Between a robot joint's motor housing and rear cover sits a section that carries the holding brake, the rotor's rear bearing and two circuit boards. Front joint face z = 0, rear 7.5; angles from the rear.
- Neighbours: 110 across, 90 registers with O-rings at both faces.
- Bearing: 42 × 7, from z = −3.2, floating on a 1 mm wave spring.
- Brake: 84 across, 47 bore, back at 3.3; four M3 screws from the rear at radius 37.5, 45° + 90°; 3 mm pin at 255°.
- Radius 51: M3 to housing at 15° + 90°, M3 from cover at 60° + 90°, 3 mm dowel at 40°.
- Rotor: 34 neck; 56 disc from z = 7.
- Lined lead window: 19 × 7.5, radius 38.7, 180°.
- Threads: M2.5, radius 40, 22.5/108/157.5/292.5°; M2, radius 32.5, 20/140/197/260°; earth M3, radius 36.5, 125°.
- Capacitors' room: 12 across, 1.2 deep, radius 36.5, 5/74/275/337.5°.
- 1,000 yearly.

Brake, bearing and boards hang on one floor, 4.2 thick, between the brake's back at 3.3 and the rear face at 7.5. It is turned from 6061 bar and the holes are milled. No die has to be paid for, and the front spigot and bearing seat share a chucking, so the rotor runs true to the housing.

Spigots of 89.98, 4 long, stand on both faces. The bearing sits in a hub that reaches forward into the brake. The hub is 46.9 outside, to pass the brake's 47 bore, and its seat is 42.02 so that the outer ring can slide on its spring. That leaves a 2.4 wall.

Behind the spring the bore narrows to 37 for the rotor's neck, then opens to 59, which gives the 56 disc 1.5 all round. Capacitor wells are 12 across and 1.2 deep, leaving 3 of floor. Both dowels are pressed into 2.98 holes here and run loose in what they clock. The housing screws' heads are sunk 3.5, below the cover's face.

The model, in FreeCAD:

```python
"""Brake carrier."""

import math
import FreeCAD as App
import Part
from FreeCAD import Vector

BODY_D = 110
RING_L = 18.5
BRIM_L = 3
PLATE_L = 4.2
HOUSING_L = 34.5
BAND_L = 7.5
Z_RING = 18
Z_BRIM = Z_RING + RING_L
Z_PLATE = Z_BRIM + BRIM_L
Z_HOUSING = Z_PLATE + PLATE_L
Z_BAND = Z_HOUSING + HOUSING_L
SEAM, EDGE, LEAD = 0.3, 0.2, 0.5  # chamfers: at a seam, on a broken edge, as a lead-in
FIXED_R = 51
CLEAR = {2: 2.4, 2.5: 2.9, 3: 3.4, 4: 4.5}
M3_COUNTERBORE = 6
SPIGOT_D, SPIGOT_L, SPIGOT_PLAY = 90, 4, 0.02  # centres each section on the next; finish-turned to gauges, IT6 on IT5
DOWEL_SEAT = 2.98
SEAM_DOWEL_AT = (FIXED_R, 40)
REAR_BEARING = (30, 42, 7)
REAR_SEAT = REAR_BEARING[1] + 0.02  # H7: the outer ring floats on its wave spring
Z_REAR_BEARING = 75
WAVE_SPRING_L = 1
BRAKE_BORE = 47
BRAKE_R = 37.5
BRAKE_PLATE_T = 2.8
BRAKE_GAP = 0.2
YOKE_L = 8
DISC_T = 1.5
LINING_T = 0.5
LINING_BOND = 0.05  # the bond line under each lining
Z_BRAKE_PLATE = 65.1
Z_SPACER = Z_BRAKE_PLATE + BRAKE_PLATE_T
Z_DISC = Z_SPACER + LINING_T + LINING_BOND
Z_ARMATURE = Z_DISC + DISC_T + LINING_BOND + LINING_T
Z_YOKE = Z_ARMATURE + BRAKE_PLATE_T + BRAKE_GAP
YOKE_SCREWS = range(45, 360, 90)
YOKE_DOWEL_AT = (BRAKE_R, 255)
LEAD_R, WINDOW_AT, WINDOW_W, WINDOW_L = 38.7, 180, 7.5, 19  # the way through the band; lined it is 5.6 x 17.1 and passes every plug
BAND_SCREWS, COVER_SCREWS = range(15, 360, 90), range(60, 360, 90)
BAND_SINK = 3.5
BAND_BORE = 86
YOKE_SEAT = Z_YOKE + YOKE_L - Z_BAND
MAGNET_D = 56
ENCODER_SCREW_R = 32.5
ENCODER_SCREWS = (20, 140, 197, 260)
POST_R = 40
POSTS = (22.5, 108, 157.5, 292.5)
CAPACITOR_R, CAPACITORS, WELL_D, WELL_DEPTH = 36.5, (5, 74, 275, 337.5), 12, 1.2  # the cans on the board's front reach into the band
EARTH_AT = (36.5, 125)
SPRING_STOP = Z_REAR_BEARING + REAR_BEARING[2] + WAVE_SPRING_L - Z_BAND
BAND_SECTION = (
    [(SPIGOT_D - SPIGOT_PLAY, -SPIGOT_L, LEAD), (SPIGOT_D - SPIGOT_PLAY, 0), (BODY_D, 0, SEAM), (BODY_D, BAND_L, SEAM),
     (SPIGOT_D - SPIGOT_PLAY, BAND_L), (SPIGOT_D - SPIGOT_PLAY, BAND_L + SPIGOT_L, LEAD)],
    [(REAR_SEAT, -SPIGOT_L, LEAD), (REAR_SEAT, SPRING_STOP), (37, SPRING_STOP), (37, SPRING_STOP + 1.5),
     (MAGNET_D + 3, SPRING_STOP + 1.5), (MAGNET_D + 3, BAND_L, EDGE), (BAND_BORE, BAND_L), (BAND_BORE, BAND_L + SPIGOT_L, SEAM)])
BAND_HUB_D = BRAKE_BORE - 0.1


def polar(r, angle):
    return r * math.cos(math.radians(angle)), r * math.sin(math.radians(angle))


def spots(r, angles, z=0):
    """Places on a circle."""
    return [Vector(*polar(r, a), z) for a in angles]


def half(section):
    """The face that is revolved, with the chamfers cut."""
    outside, inside = section
    loop = [*outside, *reversed(inside)]
    corners = []
    for k, (d, z, *chamfered) in enumerate(loop):
        here = Vector(d / 2, 0, z)
        if chamfered:
            for n in (loop[k - 1], loop[(k + 1) % len(loop)]):
                along = (Vector(n[0] / 2, 0, n[1]) - here).normalize()
                corners.append(here + along * chamfered[0])
        else:
            corners.append(here)
    return Part.Face(Part.makePolygon(corners + [corners[0]]))


def annulus(bore, d, z, length):
    outer = Part.makeCylinder(d / 2, length, Vector(0, 0, z))
    return outer.cut(Part.makeCylinder(bore / 2, length, Vector(0, 0, z)))


def band_window():
    x1, x2 = LEAD_R - WINDOW_W / 2, LEAD_R + WINDOW_W / 2
    y = (WINDOW_L - WINDOW_W) / 2
    wire = Part.Wire([
        Part.LineSegment(Vector(x2, -y, 0), Vector(x2, y, 0)).toShape(),
        Part.Arc(Vector(x2, y, 0), Vector(LEAD_R, WINDOW_L / 2, 0), Vector(x1, y, 0)).toShape(),
        Part.LineSegment(Vector(x1, y, 0), Vector(x1, -y, 0)).toShape(),
        Part.Arc(Vector(x1, -y, 0), Vector(LEAD_R, -WINDOW_L / 2, 0), Vector(x2, -y, 0)).toShape(),
    ])
    return Part.Face(wire).rotated(Vector(0, 0, 0), Vector(0, 0, 1), WINDOW_AT)


def through(d, places):
    """Drills that pass right through the band."""
    start = Vector(0, 0, -SPIGOT_L - 1)
    return [Part.makeCylinder(d / 2, BAND_L + 2 * SPIGOT_L + 2, p + start) for p in places]


def sunk(d, depth, places):
    """Drills that go down to a depth from each place."""
    return [Part.makeCylinder(d / 2, depth, p - Vector(0, 0, depth)) for p in places]


band = half(BAND_SECTION).revolve(Vector(0, 0, 0), Vector(0, 0, 1), 360)
band = band.cut(annulus(BAND_HUB_D, BAND_BORE, YOKE_SEAT - BAND_L, BAND_L))
band = band.cut(band_window().extrude(Vector(0, 0, BAND_L)))

holes = sunk(WELL_D, WELL_DEPTH, spots(CAPACITOR_R, CAPACITORS, BAND_L))
holes += through(DOWEL_SEAT, [Vector(*polar(*SEAM_DOWEL_AT), 0), Vector(*polar(*YOKE_DOWEL_AT), 0)])
holes += through(CLEAR[3], spots(FIXED_R, BAND_SCREWS))
holes += sunk(M3_COUNTERBORE, BAND_SINK, spots(FIXED_R, BAND_SCREWS, BAND_L))
holes += through(CLEAR[3], spots(BRAKE_R, YOKE_SCREWS))
holes += through(3, [*spots(FIXED_R, COVER_SCREWS), Vector(*polar(*EARTH_AT), 0)])
holes += through(2.5, spots(POST_R, POSTS))
holes += through(2, spots(ENCODER_SCREW_R, ENCODER_SCREWS))
band = band.cut(holes).removeSplitter()

result = band
Part.show(result)
```
